Design one half of a kettle's overhead handle. Two identical halves, one turned round, meet on the upright plane through both pivots. Measure from the pivot axis and the kettle's centre.

The brackets' inner faces stand 66 mm either side. Each pivot has a 4 mm shank, 4.6 mm long between its 7 mm head and the bracket, and a spring washer takes 0.6 mm of that. The two pivots together hold at least 100 N mm by friction, and the handle must stay level on that alone.

The lid's knob ends 30.8 mm above the axis; a hand in a cloth needs 55 mm more. The handle may rise 140 mm. Folded aside, it must let a lid of 53 mm radius lift straight out.

Load: 100 N upward at the middle of the whole handle, no lasting bend. Steam and washing water reach it, and none may stay trapped. Colour and metal should suit a copper body. 4,000 halves a year.

Friction of 100 N mm decides the build. A solid copper handle of this shape weighs about 250 g and pulls some 180 N mm when level; a hollow one with 1 mm walls weighs about 85 g and pulls 55.

Each half is pressed from 1.0 mm copper, and one die serves both. The seam is ground flat and welded. The grip is 12 mm thick with its underside 96 mm above the axis, which leaves 65 mm over the knob. If the brackets gave no sideways support, 50 N × 63.4 mm would bend it at 36 MPa, against at least 60 at yield for copper softened by welding.

Toward the ends the section flattens to eyes 4 mm thick and 10 mm wide, which fill the pivot's length less the washer. They are ground and drilled 4.2 mm in line after welding, since their thickness sets the spring force. The ends stay open below, so the hollow drains. The legs' inner sides stay at least 59 mm from the centre, clear of the lid.

CAD program (FreeCAD, mm):

```python
"""Bail shell. Z = 0 is the kettle's base, 149 mm below the pivot axis; X and Y start at the kettle's centre."""

import math

import FreeCAD as App
import Part
from FreeCAD import Vector

PIVOT_HOLE = 4.2
PIVOT_Z, LUG_X = 149, 66
EYE_T, EYE_W, EYE_END, EYE_END_R, LEG_Z, GRIP_D = 4, 10, 4.5, 7, 156, 12
BAIL_T, SEAM_LAND = 1, 0.3
SPRING_H = 0.6
LEG_X = LUG_X - SPRING_H - EYE_T / 2
BAIL_LINE = [(LEG_X, LEG_Z), (LEG_X, 178), (65, 203), (58, 228), (34, 245.5), (0, 251)]
PIVOT = Vector(LUG_X, 0, PIVOT_Z)  # on the lug's inner face


def spline_edge(points, start_tangent, end_tangent):
    """A cubic spline through the points, with chord-length knots and the given end derivatives."""
    steps = [a.distanceToPoint(b) for a, b in zip(points, points[1:])]
    slopes = [(b - a) * (1 / h) for a, b, h in zip(points, points[1:], steps)]
    tangents = [start_tangent] + slopes[1:] + [end_tangent]
    # settle the inner tangents until the curvature is continuous
    for _ in range(60):
        for i in range(1, len(points) - 1):
            before, after = steps[i - 1], steps[i]
            total = (slopes[i - 1] * 3 - tangents[i - 1]) * after + (slopes[i] * 3 - tangents[i + 1]) * before
            tangents[i] = total * (1 / (2 * (before + after)))

    poles, knots = [points[0]], [0.0]
    for i, h in enumerate(steps):
        poles += [
            points[i] + tangents[i] * (h / 3),
            points[i + 1] - tangents[i + 1] * (h / 3),
            points[i + 1],
        ]
        knots.append(knots[-1] + h)
    mults = [4] + [3] * (len(points) - 2) + [4]
    curve = Part.BSplineCurve()
    curve.buildFromPolesMultsKnots(poles, mults, knots, False, 3)
    return curve.toShape()


def bail_form(inset, eye_t=EYE_T):
    """The front half of the solid bail, less inset, and on past its seam and ends: round at the grip, flat at the eyes."""
    points = [Vector(x, 0, z) for x, z in BAIL_LINE] + [Vector(-x, 0, z) for x, z in BAIL_LINE[-2::-1]]
    path = spline_edge(points, Vector(0, 0, 1), Vector(0, 0, -1))
    sections = []
    for u in (k / 32 for k in range(33)):
        flat = (2 * u - 1) ** 4
        r = (GRIP_D + (eye_t - GRIP_D) * flat) / 2 - inset
        flank = SEAM_LAND + ((EYE_W - eye_t) / 2 - SEAM_LAND) * flat**2
        parameter = path.getParameterByLength(u * path.Length)
        tangent = path.tangentAt(parameter)
        across = Vector(tangent.z, 0, -tangent.x) * r
        middle = path.valueAt(parameter) - Vector(0, flank, 0)
        back = Vector(0, flank + 2 * BAIL_T, 0)
        start, end = middle + across, middle - across
        nose = Part.Arc(start, middle - Vector(0, r, 0), end).toShape()
        sides = Part.makePolygon([end, end + back, start + back, start])
        sections.append(Part.Wire([nose, *sides.Edges]))
    form = Part.makeLoft(sections, True, False, False, 8)
    for k in (0, -1):
        eye = Part.Face(sections[k]).extrude(Vector(0, 0, PIVOT_Z - 2 * EYE_END - LEG_Z))
        form = form.fuse(eye)
    return form.removeSplitter()


# the front half, with rounded eye ends
end_z = PIVOT_Z - EYE_END
x0 = -2 * LUG_X
end_arc = Part.Arc(
    Vector(x0, 0, end_z),
    Vector(x0, -EYE_END_R * math.sqrt(0.5), end_z + EYE_END_R * (1 - math.sqrt(0.5))),
    Vector(x0, -EYE_END_R, end_z + EYE_END_R),
).toShape()
end_lines = Part.makePolygon(
    [
        Vector(x0, -EYE_END_R, end_z + EYE_END_R),
        Vector(x0, -EYE_END_R, 2 * PIVOT_Z),
        Vector(x0, 0, 2 * PIVOT_Z),
        Vector(x0, 0, end_z),
    ]
)
envelope = Part.Face(Part.Wire([end_arc, *end_lines.Edges])).extrude(Vector(4 * LUG_X, 0, 0))

pivot_hole = Part.makeCylinder(PIVOT_HOLE / 2, 2 * LUG_X, PIVOT, Vector(-1, 0, 0))

shell = bail_form(0).common(envelope).cut(bail_form(BAIL_T)).cut(pivot_hole)

result = shell.removeSplitter()
Part.show(result)
```
